This cover closes the middle of a three-jaw gripper's front face, above the cam and the inner ends of the jaws, and keeps chips and fingertips out; it carries no working load, and 2,000 are wanted each year. It lies flush with the front in a round recess 26.6 mm across, whose depth follows the cover, while the jaws pass 1.35 mm and the cam comes to 1.4 mm below the front face. Three jaw pads, 7.98 mm wide and 120° apart, stand up through it with their inner ends 8.2 mm from the axis when closed and move outward from there, and three countersunk M2 screws with 3.8 mm heads go in midway between them on a 19.6 mm circle.

With no load to carry, the plate only has to be thin, flat and resistant to rust. Sheet of 304, 1.2 mm thick, leaves 0.15 mm over the jaws and 0.2 mm over the cam.

The outline is laser-cut, which needs no tool of its own. It is 26.1 mm across, so it drops into the recess with 0.25 mm all round. Three notches open to the rim, each with 0.35 mm of room beside the pad and at its inner end. The pads only move outward from there, so they never touch the plate.

The screw holes are 2.8 mm, countersunk to 4.4 mm at 90°. That sinks the 3.8 mm heads flush and still leaves 0.4 mm of straight hole under the cone. The face is polished after countersinking.

The model, in OpenSCAD:

```openscad
// Centre plate, from its underside at z = 0 up to its outer face, which is flush with the gripper's front.

$fn = 96;

jaws = 3;
first_jaw = 90; // the far jaw, in degrees from +x
near_side = first_jaw + 180; // the first screw, opposite the far jaw
guide_w = 8.08; // the slot in the gripper's body that guides each jaw
guide_play = 0.1; // the jaw's play in that slot, before either is coated
jaw_w = guide_w - guide_play;
pad_start_r = 8.2;
plate_seat_d = 26.6;
plate_d = plate_seat_d - 0.5;
plate_t = 1.2;
notch_gap = 0.35; // round the pads
notch_corner = 0.2;
screw_circle = 19.6;
plate_hole = 2.8;
plate_sink = 4.4;
eps = 0.01;

module polar(r, n, start) {
    for (i = [0 : n - 1])
        rotate(start + i * 360 / n)
            translate([r, 0])
                children();
}

module notched_disc() {
    notch_w = jaw_w + 2 * notch_gap;
    difference() {
        circle(d = plate_d);
        polar(pad_start_r - notch_gap, jaws, first_jaw)
            translate([0, -notch_w / 2])
                square([plate_d, notch_w]);
    }
}

module outline() {
    // inner corners, then outer corners
    offset(r = -notch_corner) offset(delta = notch_corner)
        offset(r = notch_corner) offset(delta = -notch_corner)
            notched_disc();
}

// 90 degree countersink, with its rim at z = 0
module countersunk_hole() {
    sink_depth = (plate_sink - plate_hole) / 2;
    translate([0, 0, -plate_t - eps])
        cylinder(d = plate_hole, h = plate_t + 2 * eps);
    translate([0, 0, -sink_depth])
        cylinder(r1 = plate_hole / 2, r2 = plate_sink / 2 + eps, h = sink_depth + eps);
}

difference() {
    linear_extrude(height = plate_t)
        outline();
    translate([0, 0, plate_t])
        polar(screw_circle / 2, jaws, near_side)
            countersunk_hole();
}
```
